- Carries the 4.55 kg lift battery in a drone's nose, at up to 3.8 g with a factor of 1.5: 255 N.
- Battery: 190 x 152 mm footprint, from x 655 to 845, held by two 25 mm straps at x 735 and 810 that wrap round battery and shelf.
- Datum: x forward from the main axle, y from the centre plane.
- Rear bulkhead: x 584 to 590. Front frame: x 850 to 854. Each takes two tenons, 20 mm wide, at y ±45, through slots 4.2 mm high or more.
- A third frame, x 703 to 712, supports it from below with two 20 mm tongues at y ±45.
- Cables and air hoses rise from below at x 616 to 632, within 30 mm of the centre.
- A 24 x 18 mm sensor sits on top at x 625, y -56.
- Skin half width: over 85 mm.
- 120 a year.

Birch plywood, 4 mm thick and laser-cut, gives a flat seat and its own joints. The shelf is 260 mm long between its end frames, plus the tenons that pass through them.

Its width is 152 mm, the same as the battery, so the straps pull flat against the sides of both. Two slots of 9.2 x 20.2 mm take the middle frame's tongues, which end flush under the battery.

A window of 84 x 70 mm behind the middle frame lets cables and hoses up and leaves room for the sensor beside it. A second one, 102 x 70 mm, lightens the front bay. Rails 41 mm wide remain on each side.

The front bay is the worst place. With the whole 255 N spread over its 138 mm span, the moment is 255 x 138 / 8 = 4.4 N m. Two rails of 41 x 4 mm give 219 mm³, so 20 MPa.

The model, in CadQuery:

```python
"""Battery shelf."""

import cadquery as cq

FIREWALL_X = -295
HATCH_X = 590
FRAMES = {"firewall": (FIREWALL_X, 9), "rear": (-82, 6), "middle": (336, 6), "hatch": (HATCH_X - 6, 6), "gear": (703, 9), "nose": (850, 4)}
SHELF_T, TENON_W, TENON_PLAY = 4, 20, 0.2
SHELVES = {"engine": ("firewall", "rear", -66, SHELF_T, 72, 50), "keel": ("rear", "middle", -143, 8, 45, 0),
           "avionics": ("middle", "hatch", -44, SHELF_T, 102, 85), "battery": ("hatch", "nose", -96, SHELF_T, 76, 45)}


def middle(span):
    return (span[0] + span[1]) / 2


def size(span):
    return span[1] - span[0]


def about(width, centre=0):
    return centre - width / 2, centre + width / 2


def window(x, y, r=0):
    opening = cq.Workplane("XY").center(middle(x), middle(y)).box(size(x), size(y), SHELF_T)
    return opening.edges("|Z").fillet(r) if r else opening


def frame_x(name):
    return FRAMES[name][0], sum(FRAMES[name])


GEAR_TENON_Y = 45


def shelf_x(name):
    return frame_x(SHELVES[name][0])[1], frame_x(SHELVES[name][1])[0]


def shelf_blank(name):
    """A shelf between its two frames, with two tenons through each."""
    first, last, _, thickness, half, y = SHELVES[name]
    whole = frame_x(first)[0], frame_x(last)[1]
    tenons = (
        cq.Workplane("XY")
        .pushPoints([(middle(whole), y), (middle(whole), -y)])
        .box(size(whole), TENON_W, thickness)
    )
    return (
        cq.Workplane("XY")
        .center(middle(shelf_x(name)), 0)
        .box(size(shelf_x(name)), 2 * half, thickness)
        .union(tenons)
    )


result = shelf_blank("battery")
for side in (-1, 1):
    result = result.cut(window(about(FRAMES["gear"][1] + TENON_PLAY, middle(frame_x("gear"))), about(TENON_W + TENON_PLAY, side * GEAR_TENON_Y)))
result = result.cut(window((606, 690), about(70), 15))
result = result.cut(window((730, 832), about(70), 15))
```
